On top of the truck a navigation lidar stands on a short tube, 110 mm outside, 100 inside and 60 high. We need the piece between them, 200 a year.

The lidar weighs 0.83 kg and is 103 mm in diameter. It has one M6 thread, 11 deep, in the middle of its base. Its cable socket, 13.8 mm thick, points down 24 mm off the axis and reaches 14 mm below the base. The lidar must not be able to turn, as its heading is calibrated.

Three M6 screws come up inside the tube on a 42 mm radius, equally spaced, with one opposite the socket. They are to pull this piece, the tube and the roof below together, and reach 7 mm past the tube's top. Nothing may be seen from outside but a clean edge.

Everything is round and concentric, so the plate is turned from 6061 aluminium, which is light at the top of a mast and takes threads well. It is 110 mm across, flush with the tube, and 8 mm thick with a 1 mm chamfer.

Below, a spigot of 99.6 mm enters the tube by 4 mm and centres it. It also makes the plate 12 mm thick where the three M6 threads run through, so the screws hold in 11 mm of thread. The lidar covers the ends of the threads.

A 6.6 mm hole in the middle takes the lidar's screw from below. With one screw alone the lidar could turn, so the hole for its socket is a close 14 mm, and the socket stops it. That sets the heading only roughly: the socket has 0.1 mm of play all round and the screw 0.3 mm, 24 mm apart, so the lidar can turn by 0.4 / 24, or about 1 degree, either way until the screw clamps it. The screw therefore gets thread lock, and the heading is calibrated after it is tight, and again whenever it has been slackened or the lidar has taken a knock.

CAD program (CadQuery, mm):

```python
"""Lidar plate."""

import cadquery as cq

PASS = {3: 3.4, 4: 4.5, 5: 5.5, 6: 6.6, 8: 9, 10: 11, 12: 13.5}
PEDESTAL_D = 110
PEDESTAL_WALL = 5
LIDAR_PLATE_T = 8
LIDAR_BOLTS = 42
LIDAR_LEAD = 24

LIDAR_SPIGOT = (
    cq.Workplane("XY")
    .circle((PEDESTAL_D - 2 * PEDESTAL_WALL - 0.4) / 2)
    .extrude(-4)
    .faces("<Z")
    .chamfer(1)
)

result = (
    cq.Workplane("XY")
    .circle(PEDESTAL_D / 2)
    .extrude(LIDAR_PLATE_T)
    .faces(">Z")
    .chamfer(1)
    .union(LIDAR_SPIGOT)
    .faces(">Z")
    .workplane(origin=(0, 0, 0))
    .hole(PASS[6])
    .faces(">Z")
    .workplane(origin=(0, 0, 0))
    .polarArray(LIDAR_BOLTS, 60, 360, 3)
    .hole(6)
    .faces(">Z")
    .workplane(origin=(0, 0, 0))
    .pushPoints([(LIDAR_LEAD, 0)])
    .hole(14)  # the lidar's socket clocks it
)
```
